This is the lower arm of a spot welding gun: it carries force, current and water to the lower electrode. Zero is the end face where the electrode's adapter seats, on the adapter's axis; x forward, z up, mm.

- Adapter: 40 across back to −66, 28 to −80, 14 from −102 to −118, with O-rings on the 28 and the 14. A 4 mm pin sits 24.5 above the axis. Water enters at its tail and returns between −80 and −102.
- Frame: slot 44 wide, open below at z = 82 and closed at z = 238, less 2 mm insulation each side; M12 bolts in 16 mm bushes at (−112, 204), (−112, 110), (−70, 106).
- Conductor: 40 wide, on top at z = 200, M8 screws at x = −170 and −189, 10 each side.
- Four M10 ports for hoses.

The electrode, at x = 84, pushes down with 4 kN, 6 at peak, and carries 10 kA at half duty. Keep 110 clear behind it above z = 60. Our foundry cannot pour chromium copper. 300 a year.

It needs a casting for the bulk and conductivity for 10 kA. With chromium copper ruled out, I use brass CC754S and cool it with water. It is cast flat round one core, the chamber for the adapter's nose, and milled to 40 mm in the slot.

For strength, the critical section is at the front bolt: 104 mm deep, less bolt and water holes. There 4,000 N × 186 mm gives 16 MPa, 24 at peak. About 2,600 mm² remain for 7.1 kA of heating current, 2.7 A/mm². The current is densest in the foot under the conductor: 23 × 40 = 920 mm², so 7.7 A/mm². At 0.07 µΩ·m the 54 mm foot makes about 70 W, as the current builds up along it, and the return port, 10 mm below the foot, takes this off.

The barrel is slit from below and closed by two M8 screws to clamp the adapter. The slit ends before the 28 mm bore, so both O-rings sit in unbroken bores. Two water galleries are drilled up from below and plugged. The return narrows from 17.5 to 11 mm where it passes between the bolts. The front edge lies 132 mm behind the electrode.

CAD program (CadQuery, mm):

```python
"""Fixed arm. The brief's zero lies at (44, 0, -1008) here; x is forward and z up, as there."""

from math import radians, tan
import cadquery as cq

STOCK = 3
LEAD_IN = 0.8
DRILL_POINT = 140
PITCH = {8: 1.25, 10: 1.5}

ARM_BOLTS = ((-68, -804), (-68, -898), (-26, -902))
ARM_HALF = 20
ARM_TOP = -776
ARM_FRONT = -4
BUSH_D = 16
BARREL_Z, BARREL_END, BARREL_BORE, BARREL_FLOOR = -1008, 44, 40, -22
ARM_CLAMP = ((-4, -1050), (24, -1050))
BUS_FOOT = -808
BUS_SCREWS = ((-126, -10), (-126, 10), (-145, -10), (-145, 10))
ARM_PORTS = ((0, -845), (0, -877))
ARM_PORT_X = -106
FEED_X = -90
RETURN_X = -47
CHAMBER_END = -58
SEAL_BORE = 28
SEAL_END = -36
PILOT_BORE = 14
CHAMBER_D = 24
NARROW_GALLERY = (-935, 11)  # from here up, between the bolts, the return gallery is no wider than this
SUPPLY_PORTS = ((FEED_X, -950), (RETURN_X, -950))


def outline(*corners):
    """A polygon; a third number rounds that corner."""
    sketch = cq.Sketch().polygon([c[:2] for c in (*corners, corners[0])])
    for u, v, r in (c for c in corners if len(c) > 2):
        sketch = sketch.reset().vertices(cq.selectors.NearestToPointSelector((u, v, 0))).fillet(r)
    return sketch.reset()


def drilled(mouth, into, d, depth, thread=0, thread_depth=0):
    """A drilled hole with its point; a tapped one is as wide as its thread, as far as that goes."""
    r = d / 2
    wall = [(thread_depth, r), (thread_depth, thread / 2), (0, thread / 2)] if thread else [(0, r)]
    tip = depth + r / tan(radians(DRILL_POINT / 2))
    return (
        cq.Workplane(cq.Plane(mouth, into, (into[1], into[2], into[0])))
        .polyline([(0, 0), (tip, 0), (depth, r), *wall])
        .close()
        .revolve(360, (0, 0, 0), (1, 0, 0))
    )


GALLERIES = {(RETURN_X, 0): BARREL_Z - 30, (FEED_X, 0): BARREL_Z - 20}  # the levels of their plugs' seats
ADAPTER_PIN = (0, 24.5)  # lines the lower electrode up

# the casting, with draft both ways from its parting at y = 0
side = outline(
    (-46, ARM_TOP + STOCK), (ARM_FRONT, -882, 40), (ARM_FRONT, -957, 30), (30, -975), (30, -1030),
    (-108, -1046, 30), (-108, -831, 3), (-162, -831, 8),
    (-162, BUS_FOOT + STOCK), (-111, BUS_FOOT + STOCK, 8), (-111, ARM_TOP + STOCK),
)
arm = cq.Workplane("XZ").placeSketch(side).extrude(ARM_HALF + 2, taper=2).mirror("XZ", union=True)

barrel = (
    cq.Workplane("XY", origin=(0, 0, BARREL_Z))
    .placeSketch(outline((-96, 0), (-96, 41, 38), (10, 40, 40), (BARREL_END + STOCK, 33), (BARREL_END + STOCK, 0)))
    .revolve(360, (0, 0, 0), (1, 0, 0))
)

# clamp lug
lug = (
    cq.Workplane("XZ", origin=(10, 0, -1042))
    .placeSketch(cq.Sketch().rect(58, 44).vertices().fillet(14).reset())
    .extrude(24, taper=2)
    .faces("<Y").edges().fillet(4)
    .mirror("XZ", union=True)
)

# pad on the barrel
pad = (
    cq.Workplane("XZ", origin=(22, 0, -976))
    .placeSketch(cq.Sketch().rect(24, 34).vertices().fillet(6).reset())
    .extrude(14, taper=2)
    .faces("<Y").edges().fillet(4)
    .mirror("XZ", union=True)
)

part = arm.union(barrel).union(lug).union(pad)

# the arm's sides, its top and the foot for the bus
for y in (-ARM_HALF - 2, ARM_HALF + 2):
    part = part.cut(cq.Workplane().box(190, 4, 170).translate((-80, y, -848)))
part = part.cut(cq.Workplane().box(190, 2 * ARM_HALF + 1, 22).translate((-80, 0, ARM_TOP + 11)))
part = part.cut(
    cq.Workplane().box(70, 2 * ARM_HALF + 1, 50).edges("|Y").fillet(10).translate((-143, 0, BUS_FOOT + 25))
)
for x, y in BUS_SCREWS:
    part = part.cut(drilled((x, y, BUS_FOOT), (0, 0, -1), 8 - PITCH[8], 18 + 2 * PITCH[8], 8, 18))

part = part.cut(
    cq.Workplane("XZ", origin=(0, ARM_HALF + 1, 0)).pushPoints(ARM_BOLTS).circle(BUSH_D / 2).extrude(2 * ARM_HALF + 2)
)

# the clamp: spot faces, clearance holes, threads and the slit
part = part.cut(cq.Workplane("XZ", origin=(0, 28, 0)).pushPoints(ARM_CLAMP).circle(16 / 2).extrude(8))
part = part.cut(cq.Workplane("XZ", origin=(0, 20, 0)).pushPoints(ARM_CLAMP).circle(9 / 2).extrude(20))
part = part.cut(cq.Workplane("XZ").pushPoints(ARM_CLAMP).circle(8 / 2).extrude(24 + 2 * PITCH[8]))
part = part.cut(cq.Workplane("XZ", origin=(15, 1, -1107.5)).slot2D(180, 125, 90).extrude(2))

# the barrel's face and its bores, from the mouth to the feed gallery
part = part.cut(cq.Workplane("YZ", origin=(BARREL_END, 0, BARREL_Z)).circle(72 / 2).extrude(9))
bores = (
    cq.Workplane("XY", origin=(0, 0, BARREL_Z))
    .polyline([
        (BARREL_END, 0),
        (BARREL_END, BARREL_BORE / 2 + LEAD_IN),
        (BARREL_END - LEAD_IN, BARREL_BORE / 2),
        (BARREL_FLOOR, BARREL_BORE / 2),
        (BARREL_FLOOR, SEAL_BORE / 2 + LEAD_IN),
        (BARREL_FLOOR - LEAD_IN, SEAL_BORE / 2),
        (SEAL_END - 1, SEAL_BORE / 2),
        (SEAL_END - 1, CHAMBER_D / 2),
        (CHAMBER_END, CHAMBER_D / 2),
        (CHAMBER_END, PILOT_BORE / 2 + LEAD_IN),
        (CHAMBER_END - LEAD_IN, PILOT_BORE / 2),
        (FEED_X + 2, PILOT_BORE / 2),
        (FEED_X + 2, 0),
    ])
    .close()
    .revolve(360, (0, 0, 0), (1, 0, 0))
)
part = part.cut(bores)
part = part.cut(drilled((BARREL_END, ADAPTER_PIN[0], BARREL_Z + ADAPTER_PIN[1]), (-1, 0, 0), 4, 7))

# waterways
for ((x, y), level), top in zip(GALLERIES.items(), (NARROW_GALLERY[0], ARM_PORTS[1][1] + 5)):
    part = part.cut(cq.Workplane("XY", origin=(x, y, BARREL_Z - 42)).circle(26 / 2).extrude(level - BARREL_Z + 42))
    part = part.cut(drilled((x, y, level), (0, 0, 1), 17.5, top - level, 20, 12))
part = part.cut(
    drilled((RETURN_X, 0, NARROW_GALLERY[0]), (0, 0, 1), NARROW_GALLERY[1], ARM_PORTS[0][1] + 5 - NARROW_GALLERY[0])
)

part = part.cut(cq.Workplane("YZ", origin=(ARM_PORT_X - 3, 0, 0)).pushPoints(ARM_PORTS).circle(20 / 2).extrude(3))
for (x, _), (y, z) in zip(GALLERIES, ARM_PORTS):
    part = part.cut(drilled((ARM_PORT_X, y, z), (1, 0, 0), 8.5, x - ARM_PORT_X, 10, 12))

part = part.cut(cq.Workplane("XZ", origin=(0, -ARM_HALF, 0)).pushPoints(SUPPLY_PORTS).circle(20 / 2).extrude(3))
for x, z in SUPPLY_PORTS:
    part = part.cut(
        drilled((x, -ARM_HALF, z), (0, 1, 0), 10 - PITCH[10], 13 + 4 * PITCH[10], 10, 13 + 2 * PITCH[10])
    )

result = part
```
